- Carries the drive from a belt pulley at a robot elbow's rear to a gearbox at its front.
- Distances run from the rear end. Bearing 6811 (55 × 72 × 9): 0 to 9 mm. Pulley hub, bore 54.94 mm, fitted hot: 9 to 31.5 mm.
- Gearbox hub: a 58 mm bore from 258 to 271 mm. On its floor two keys, 7.94 mm wide and 5.5 mm high, face each other.
- A 45 mm tube that does not turn with it passes right through, with cables inside.
- Torque about 2.2 Nm, speed 3,600 rpm, belt pull about 170 N. A spring presses it into the hub with 200 N.
- It is lowered into the hub from the rear, without access to the front.
- Dry, closed housing. 1,200 needed yearly.

The tube inside sets the size, not the torque. A 50 mm bore leaves 2.5 mm all round it. S355 tube comes with the hole already there, so only the ends need turning.

The rear 31.5 mm is the seat for two neighbours: at 55.008 mm it grips the bearing lightly and the hot pulley by 0.068 mm, enough for 2.2 Nm without a key. The step up to 60 mm locates the pulley's hub, and the bearing follows against that.

The front 16 mm is 57.96 mm across, so it slips into the 58 mm hub by hand. It is longer than the 13 mm bore, so the end face seats on the floor and the step stays clear. One slot, 8 mm wide and 6 mm deep, is milled across both walls and takes both keys. Each key carries about 2.2 / 0.054 = 41 N. The length is 271 mm. Ends are chamfered 0.5 mm, and the steel stays bare.

The model, in FreeCAD:

```python
"""A4 shaft. A tube from the pulley at the elbow's tail to the gearbox, whose two keys its slots take."""

import FreeCAD as App
import Part
from FreeCAD import Vector

PLAY = 0.04
RING_PRESS = 0.008  # on the seat of a bearing's pressed ring
ELBOW_REAR, ELBOW_FRONT = -96, 175
A4_BORE = 50
A4_PULLEY_Z = 3
A4_PULLEY_W = 16.5
A4_BEARING = (55, 72, 9)  # 6811
A4_SHAFT_D, A4_SHAFT_NOSE, A4_NOSE_L, A4_SHAFT_L, A4_DOG = 60, 58, 16, ELBOW_FRONT - ELBOW_REAR, (8, 6)


def turned(profile):
    """A profile of (radius, z), revolved about z."""
    points = [Vector(radius, 0, z) for radius, z in profile]
    face = Part.Face(Part.makePolygon(points + points[:1]))
    return face.revolve(Vector(0, 0, 0), Vector(0, 0, 1), 360)


A4_PULLEY_L = A4_PULLEY_W + 2 * A4_PULLEY_Z
A4_JOURNAL_L = A4_BEARING[2] + A4_PULLEY_L

journal, body, nose = (A4_BEARING[0] + RING_PRESS) / 2, A4_SHAFT_D / 2, (A4_SHAFT_NOSE - PLAY) / 2
shaft = turned([(A4_BORE / 2, 0), (journal - 0.5, 0), (journal, 0.5), (journal, A4_JOURNAL_L), (body, A4_JOURNAL_L), (body, A4_SHAFT_L - A4_NOSE_L), (nose, A4_SHAFT_L - A4_NOSE_L),
                (nose, A4_SHAFT_L - 0.5), (nose - 0.5, A4_SHAFT_L), (A4_BORE / 2, A4_SHAFT_L)])
slots = Part.makeBox(70, A4_DOG[0], A4_DOG[1], Vector(-35, -A4_DOG[0] / 2, A4_SHAFT_L - A4_DOG[1]))

result = shaft.cut(slots)
Part.show(result)
```
